Each of the two trolley poles on our wheeled case is locked by one sprung pin, at either end of its travel. Measure along the pin from the pole's middle toward the other pole. The pin slides in a drafted plastic bore, 8.0 mm wide at −19 mm, 8.2 at −7 and 8.8 at the pole's wall. It leaves the pole through an 8.2 mm hole in its 1.2 mm wall, of aluminium 6063-T6, at 21.8 to 23 mm. It locks in a steel eyelet of 8.5 mm bore, which lies from 24.8 to 27 mm. A 7.5 mm coil spring sits behind the pin, from −19 to −7 mm when locked.

To release it, a flat rod crosses the pin's axis at right angles. The rod is 2 mm thick, spans −2 to 6 mm, and moves 5 mm. Its wedge meets the locked pin at 2.5 mm and drives it back 3.5 mm. A careless 2 kN haul on the trolley puts 1,000 N across each pin. The pins get wet and gritty; we need 2,400 a year.

The pin is turned from 8 mm stainless 303 bar, which machines well and needs no coating in the wet. It is 34.5 mm long, from −7 at the spring to 27.5.

Locked, the nose passes right through the eyelet and 0.5 mm beyond, so the full 8 mm bears there. Drawn back 3.5 mm, it stands at 24.0 and clears the eyelet by 0.8 mm. A 0.5 mm chamfer helps it find the hole.

The 1,000 N act about 3.5 mm apart, between pole wall and eyelet: 1,000 × 3.5 / 50.3 mm³ = 70 MPa in bending. The pin's tail, 29.4 mm behind the middle of the pole's wall, keeps it from tipping with 1,000 × 3.5 / 29.4 = 119 N, and the wall bears that too. On this thin wall the pin presses with (1,000 + 119) / (8 × 1.2) = 117 MPa, under the 170 MPa at which 6063-T6 yields.

A milled slot, 9 × 2.5 mm, runs through the pin from 2 to 11 mm. The rod passes it with 0.5 mm of play, and the wedge pushes on its rear end. The slot ends 10.8 mm short of the pole's wall, where the bending moment is greatest. But it leaves a section modulus of only 26.2 mm³, so the stress peaks near the slot's front end, 16.8 mm from the tail: 119 × 16.8 / 26.2 = 76 MPa. Stainless 303 yields at 190 MPa or more, so the pin holds.

CAD program (build123d, mm):

```python
"""Lock pin. Along Z, from the pole's middle. The push rod's wedge bears on the rear end of its slot."""

from build123d import *

LOCK_D = 8
LOCK_NOSE = 27.5
LOCK_TAIL = -7
LOCK_STROKE = 3.5
ROD_BACK = -2
ROD_FRONT = 6
ROD_T = 2
LOCK_CHAMFER, LOCK_SLOT_W, LOCK_SLOT = 0.5, ROD_T + 0.5, (ROD_BACK + LOCK_STROKE + 0.5, ROD_FRONT + LOCK_STROKE + 1.5)


def outline(points, plane=Plane.XY):
    """A face through corners (u, v) or (u, v, radius)."""
    with BuildSketch() as sketch:
        Polygon(*[p[:2] for p in points], align=None)
        for u, v, radius in (p for p in points if len(p) > 2):
            fillet(sketch.vertices().sort_by_distance((u, v, 0))[0], radius)
    return plane * sketch.face()


def turned(profile):
    """A piece of revolution about Z, from corners (r, z)."""
    with BuildPart() as part:
        revolve(outline(profile, Plane.XZ), Axis.Z)
    return part.part


r = LOCK_D / 2
with BuildPart() as pin:
    add(turned([(0, LOCK_TAIL), (r, LOCK_TAIL), (r, LOCK_NOSE - LOCK_CHAMFER), (r - LOCK_CHAMFER, LOCK_NOSE), (0, LOCK_NOSE)]))
    with BuildSketch(Plane.YZ):
        with Locations((0, sum(LOCK_SLOT) / 2)):
            SlotOverall(LOCK_SLOT[1] - LOCK_SLOT[0], LOCK_SLOT_W, rotation=90)
    extrude(amount=r, both=True, mode=Mode.SUBTRACT)

result = pin.part
```
